Design the rear cover that keeps dust and knocks off a servo motor's encoder; 20,000 are needed a year. Distances run rearward from its seam with the brake housing, and from the motor axis. The housing is 39 mm across, drafted to 38.3 at the seam, with two opposite corners rounded to about 20 mm radius, and has a round register 34.2 mm across and 1.5 mm high. M2 threads 4.4 mm deep lie in the seam face at (10.6, -16.3) and (-10.6, 16.3). They take M2 × 35 screws made with heads 3.8 mm across and 1.6 high. The encoder fills a 33.3 mm circle to 18.1 mm, and its plug reaches 25.4 mm. A cable with a rubber bush, whose neck is 7.6 mm square, leaves on the +x side at y = -4.7, 27.4 mm from the seam. The cable is already plugged in when the cover goes on. It may be pulled with 30 N, and the air inside reaches about 100 °C.

A closed hole cannot pass over a wired cable, so the bush needs a slot that is open to the seam. It is 7.2 mm wide at its foot, which squeezes the rubber, and flares by 0.5° a side to 7.8 mm at the seam, so that the 7.6 mm neck enters freely. A separate slide piece fills the rest of it.

The cup is die-cast in A380, which suits the thin walls and takes the heat. Walls are 1.2 mm at the mouth and about 1.6 at the floor, because the core has more draft than the outside. The floor is 1.5 mm.

Two columns joined to the walls guide long M2 screws to the housing's threads. Their heads sit in notches 1.6 mm deep in the rear edge, so nothing stands out behind the 33 mm length. Four ribs centre the cover on the register with 0.15 mm of play, and across them the two columns do so with 0.19 mm, which saves machining the inside.

CAD program (FreeCAD, mm):

```python
"""Encoder cover; z = 0 is its rear face, and the seam with the brake housing is at z = 33."""

import math
import FreeCAD as App
import Part
from FreeCAD import Vector

BODY_HALF, CORNER_R, ROUND_SHIFT = 19.5, 2.5, 0.4  # two corners are square; the other two are rounded off so that the heads of the motor's M4 mounting screws pass
COVER_L = 33
CAST_R = 0.6
FLANGE_W = 40
REGISTER_D = 34.2
COVER_DRAFT, COVER_EDGE = 0.5, 0.8
COVER_WALL, COVER_FLOOR, ROOM_DRAFT = 1.2, 1.5, 1.2
COVER_SCREWS = [(10.6, -16.3), (-10.6, 16.3)]
SEAT_X, SEAT_W, SEAT_DEPTH, SEAT_IN = 10, 6.8, 1.6, 13.4  # the notches in the rear edge take the screw heads
COLUMN_D, COLUMN_HOLE, COVER_RIB_TURNS = 4.3, 2.4, (25, 65, 205, 245)
BUSH_Y = -4.7
Z_BUSH = 5.6
COVER_SLOT = 7.2

ORIGIN, UP = Vector(0, 0, 0), Vector(0, 0, 1)


def lean(length, draft):
    return length * math.tan(math.radians(draft))


def line(x1, y1, x2, y2, z):
    return Part.LineSegment(Vector(x1, y1, z), Vector(x2, y2, z)).toShape()


def arc(x, y, z, radius, start, end):
    return Part.makeCircle(radius, Vector(x, y, z), UP, start, end)


def body_outline(half, corner, z):
    edges = []
    for side, start in ((1, 0), (-1, 180)):
        edge, shift, bend = side * half, side * ROUND_SHIFT, side * (half - corner)
        edges += [
            line(shift, -edge, bend, -edge, z),
            arc(bend, -bend, z, corner, start - 90, start),
            line(edge, -bend, edge, -shift, z),
            arc(-shift, -shift, z, half + ROUND_SHIFT, start, start + 90),
        ]
    return Part.Wire(edges)


def rounded(x1, x2, y1, y2, radius, z):
    return Part.Wire([
        line(x1 + radius, y1, x2 - radius, y1, z),
        arc(x2 - radius, y1 + radius, z, radius, 270, 360),
        line(x2, y1 + radius, x2, y2 - radius, z),
        arc(x2 - radius, y2 - radius, z, radius, 0, 90),
        line(x2 - radius, y2, x1 + radius, y2, z),
        arc(x1 + radius, y2 - radius, z, radius, 90, 180),
        line(x1, y2 - radius, x1, y1 + radius, z),
        arc(x1 + radius, y1 + radius, z, radius, 180, 270),
    ])


def rounded_block(x1, x2, y1, y2, radius, top, draft):
    """A rounded block that stands on z = 0 and widens towards it."""
    grow = lean(top, draft)
    foot = rounded(x1 - grow, x2 + grow, y1 - grow, y2 + grow, radius + grow, 0)
    return Part.makeLoft([foot, rounded(x1, x2, y1, y2, radius, top)], True, True)


def drafted_body(half, corner, mouth, floor, draft, edge_r):
    """The body's outline at the mouth, drawn in towards the floor, with the floor's edge rounded."""
    inset = lean(mouth - floor, draft)
    body = Part.makeLoft([body_outline(half - inset, corner - inset, floor), body_outline(half, corner, mouth)], True, True)
    return body.makeFillet(edge_r, [e for e in body.Edges if e.CenterOfMass.z < floor + 0.01])


def cover_skin():
    return drafted_body(BODY_HALF, CORNER_R, COVER_L, 0, COVER_DRAFT, COVER_EDGE)


def screw_seat(wall=0):
    """The notch for one screw head, or with a wall the pad that it raises inside."""
    x, half = SEAT_X, SEAT_W / 2 + wall
    return rounded_block(x - half, x + half, -FLANGE_W, wall - SEAT_IN, 2 + wall, SEAT_DEPTH + wall, 18)


def column(x, y):
    low, high = sorted((y, y + math.copysign(4, y)))
    wires = []
    for z in (0, COVER_L):
        r = COLUMN_D / 2 + lean(COVER_L - z, ROOM_DRAFT)
        wires.append(Part.Wire([
            arc(x, high, z, r, 0, 180),
            line(x - r, high, x - r, low, z),
            arc(x, low, z, r, 180, 360),
            line(x + r, low, x + r, high, z),
        ]))
    return Part.makeLoft(wires, True, True)


def bush_slot():
    foot, flare = Z_BUSH - COVER_SLOT / 2, lean(COVER_L, COVER_DRAFT)
    x, half = BODY_HALF - 3, COVER_SLOT / 2
    outline = Part.makePolygon([
        Vector(x, BUSH_Y - half, foot),
        Vector(x, BUSH_Y + half, foot),
        Vector(x, BUSH_Y + half + flare, COVER_L),
        Vector(x, BUSH_Y - half - flare, COVER_L),
        Vector(x, BUSH_Y - half, foot),
    ])
    return Part.Face(outline).extrude(Vector(FLANGE_W, 0, 0))


def cover_room():
    """The inside, round the columns and ribs, with the slot for the cable bush."""
    room = drafted_body(BODY_HALF - COVER_WALL, CORNER_R - COVER_WALL + 0.4, COVER_L, COVER_FLOOR, ROOM_DRAFT, CAST_R)
    for turn in (0, 180):
        room = room.cut(screw_seat(COVER_FLOOR).rotated(ORIGIN, UP, turn))
    for x, y in COVER_SCREWS:
        room = room.cut(column(x, y))
    start = REGISTER_D / 2 + 0.15
    rib = rounded_block(start, start + 2.4, -COVER_WALL / 2, COVER_WALL / 2, 0.5, COVER_L, ROOM_DRAFT)
    for turn in COVER_RIB_TURNS:  # ribs that centre the cover on the housing's register
        room = room.cut(rib.rotated(ORIGIN, UP, turn))
    # the upright edges where the columns meet the wall
    upright = [e for e in room.Edges if e.BoundBox.ZLength > COVER_L / 2]
    corners = []
    for x, y in COVER_SCREWS:
        corners += [
            e for e in upright
            if abs(e.CenterOfMass.x - x) < COLUMN_D / 2 + 1 and e.CenterOfMass.y * math.copysign(1, y) > abs(y) + 1
        ]
    room = room.makeFillet(CAST_R, corners)
    return room.fuse(bush_slot()).removeSplitter()


def cover_casting():
    casting = cover_skin()
    for turn in (0, 180):
        casting = casting.cut(screw_seat().rotated(ORIGIN, UP, turn))
    return casting.cut(cover_room())


cover = cover_casting()
for x, y in COVER_SCREWS:
    cover = cover.cut(Part.makeCylinder(COLUMN_HOLE / 2, COVER_L + 2, Vector(x, y, -1)))

result = cover.removeSplitter()
Part.show(result)
```
